When a sunroof closes, a sliding bolt in the right-hand rail locks the pane's rear corner. Sizes run outward from the rail's inner face and up from the underside of its track. The rail has a 3 mm inner wall with its top at 18 mm, a deck at 30 mm, and two 3 mm slits at heights 9.5 and 17.5 mm, opening 12 mm out into 5.4 mm cable channels centred at 16 mm. A 4.7 mm cable in the upper channel pushes the bolt 18 mm rearward. A spring of 6.2 mm bore, centred 7.5 mm out and 10.3 mm up, returns it, bearing 30 mm behind the cable's end; the floor below is at 6 mm. The pane's hook is a plate 5.5 to 9.5 mm inside the rail's face, with a 4 mm slot at height 24 mm, open to the front. Wind lifts the hook with 170 N. Make 30,000 a year; the track is greased.

Cable, spring and hook lie at different heights and depths, so the bolt is a branched section 30 mm long. Moulding makes it in one piece; PA6-GF30 gives the finger strength.

The finger reaches 11 mm inward, past the hook, and is 3.9 mm thick for the 4 mm slot. Its rear end thins to 1.2 mm over 4 mm to find the slot. An upright plate, 11.8 mm high between wall and deck, carries the lift. If only 16 mm of finger worked, 170 × 7.7/(16 × 3.7²/6) gives 36 MPa, modest for this nylon.

A strut runs down to 6.2 mm, just above the floor. Two 2.8 mm blades slide in the slits and reach into the channels, where the cable pushes on the upper one. A tongue 30 mm long and 5 mm high carries the spring inside its bore. Draft runs both ways from a parting plane 10 mm ahead of the finger's rear end.

CAD program (CadQuery, mm):

```python
"""Lock wedge right."""

import cadquery as cq

PLAY = 0.2
FINE_DRAFT = 0.6
RAIL_H, RAIL_T = 32, 2
TRACK_U, TRACK_Z = (3, 12), 18  # the track's room between inner wall and slits, and top of the inner wall
CABLE_U = 16
CABLE_Z = (9.5, 17.5)
CHANNEL_SLIT = 3
SHOE_U = sum(TRACK_U) / 2
LOCK_Z = 24
WEDGE_Y = (-20, 10)
FINGER_U = -11
FINGER_T = 3.9
FINGER_NOSE = (4, 1.2)
WEDGE_WALL, TONGUE = 2.6, (30, 5)
SPRING_D = 8.4
BAY_T = 4
SPRING_Z = RAIL_T + BAY_T + (SPRING_D + PLAY) / 2


def span(a, b, start, length):
    """A drafted bar over the ranges a in x and b in z, from y = start along y by the signed length."""
    plane = cq.Plane(origin=(sum(a) / 2, start, sum(b) / 2), xDir=(1, 0, 0), normal=(0, length, 0))
    return cq.Workplane(plane).rect(a[1] - a[0], b[1] - b[0]).extrude(abs(length), taper=FINE_DRAFT)


def about(middle, width):
    return middle - width / 2, middle + width / 2


def make_lock_wedge_right():
    """Its upright plate slides between the rail's wall and deck, its blades in the cables' slits, and its finger into the hook."""
    (front, rear), (nose, tip) = WEDGE_Y, FINGER_NOSE
    section = [
        ((FINGER_U, WEDGE_WALL), about(LOCK_Z, FINGER_T)),
        ((PLAY, PLAY + WEDGE_WALL), (TRACK_Z + PLAY / 2, RAIL_H - RAIL_T - PLAY / 2)),
        # starts inside the wall, so that the draft leaves no gap
        ((PLAY + WEDGE_WALL / 2, SHOE_U + WEDGE_WALL / 2), about(LOCK_Z, WEDGE_WALL)),
        (about(SHOE_U, WEDGE_WALL), (RAIL_T + BAY_T + PLAY, LOCK_Z)),
    ]
    for z, heel in zip(CABLE_Z, (TRACK_U[0] + PLAY, SHOE_U)):  # the lower blade's heel runs on the inner wall
        section.append(((heel, CABLE_U + 2), about(z, CHANNEL_SLIT - PLAY)))

    wedge = cq.Workplane()
    for length in (front, rear):
        for a, b in section:
            wedge = wedge.union(span(a, b, 0, length))

    for s in (-1, 1):  # lead-in
        wedge = wedge.cut(
            cq.Workplane("YZ")
            .polyline([
                (rear - nose, LOCK_Z + s * FINGER_T / 2),
                (rear, LOCK_Z + s * tip / 2),
                (rear, LOCK_Z + s * FINGER_T / 2),
            ])
            .close()
            .extrude(FINGER_U)
        )

    # carries the spring
    tongue = span(about(SHOE_U, WEDGE_WALL - 2 * PLAY), about(SPRING_Z, TONGUE[1]), rear, TONGUE[0])
    return wedge.union(tongue)


result = make_lock_wedge_right()
```
